A driven wheel of an indoor robot hangs on an arm that swings a few degrees about this shaft, and 400 shafts are needed a year. Measured inward from the arm's inner face, the shaft runs in two plastic bushes for 16 mm shafts, from 0.2 to 18 mm and from 56 to 73.8 mm, and must be held there endways with about 0.2 mm of play at each end; outward, the arm is 30 mm wide and has a clamp made for a 16 mm axle with flats 14 mm apart. In the worst case, with the whole robot on one wheel, the shaft bends with 43 Nm at the arm and carries no torque.

The bushes and the clamp both ask for 16 mm, so bright C45 bar can be used at its drawn size, and only the ends need work. I saw it to 110 mm, face and chamfer it, and mill two flats 14 mm apart over the outer 30 mm, the full width of the arm.

The weakest loaded section is at the flats: 43 Nm over 378 mm³ gives 114 MPa, about a third of the steel's yield. Nothing is gained by a thicker shaft.

The arm stops the shaft from moving inward. Against moving outward, a groove of 12 mm diameter and 1.35 mm width takes a standard E-clip just beyond the inner bush. Nothing bends the shaft there, so the smaller section does no harm. The groove starts 4.7 mm from the end, which leaves a solid shoulder behind the clip. The shaft is blackened against rust, which adds almost nothing to its diameter.

The part in FreeCAD (millimetres):

```python
"""Pivot shaft. Bright bar of the axles' size, with the same flats at its outer end and a groove for the E-clip at its inner end.
The inner end is at z = 0 and z runs outward; the arm's inner face is at z = 80."""

import FreeCAD as App
import Part
from FreeCAD import Vector

SIDES = (-1, 1)


def pair(x, y=0):
    return [(side * x, y) for side in SIDES]


AXLE_D = 16
AXLE_FLATS = 14
ARM_X = 160
ARM_WIDTH = 30
BUSH_FLANGE = (26, 1.8)
PIVOT_BLOCK_T = 20
INNER_BLOCK_X = 83
PIVOT_SHAFT_LENGTH = 110
CLIP = (23, 12, 1.3)
CLIP_PLAY = 0.2
CLIP_GROOVE = (CLIP[1], CLIP[2] + 0.05)
PIVOT_SHAFT_X = ARM_X + ARM_WIDTH / 2 - PIVOT_SHAFT_LENGTH
CLIP_AT = INNER_BLOCK_X - PIVOT_BLOCK_T / 2 - BUSH_FLANGE[1] - CLIP_PLAY - CLIP[2] - PIVOT_SHAFT_X
LEAD_IN = 0.5


shaft = Part.makeCylinder(AXLE_D / 2, PIVOT_SHAFT_LENGTH)
shaft = shaft.makeChamfer(LEAD_IN, [e for e in shaft.Edges if isinstance(e.Curve, Part.Circle)])

for x, z in pair(AXLE_FLATS / 2 + 1, PIVOT_SHAFT_LENGTH):
    shaft = shaft.cut(Part.makeBox(2, AXLE_D, ARM_WIDTH, Vector(x - 1, -AXLE_D / 2, z - ARM_WIDTH)))

groove = Part.makeCylinder(AXLE_D, CLIP_GROOVE[1], Vector(0, 0, CLIP_AT))
groove = groove.cut(Part.makeCylinder(CLIP_GROOVE[0] / 2, CLIP_GROOVE[1], Vector(0, 0, CLIP_AT)))
shaft = shaft.cut(groove)

result = shaft.removeSplitter()
Part.show(result)
```
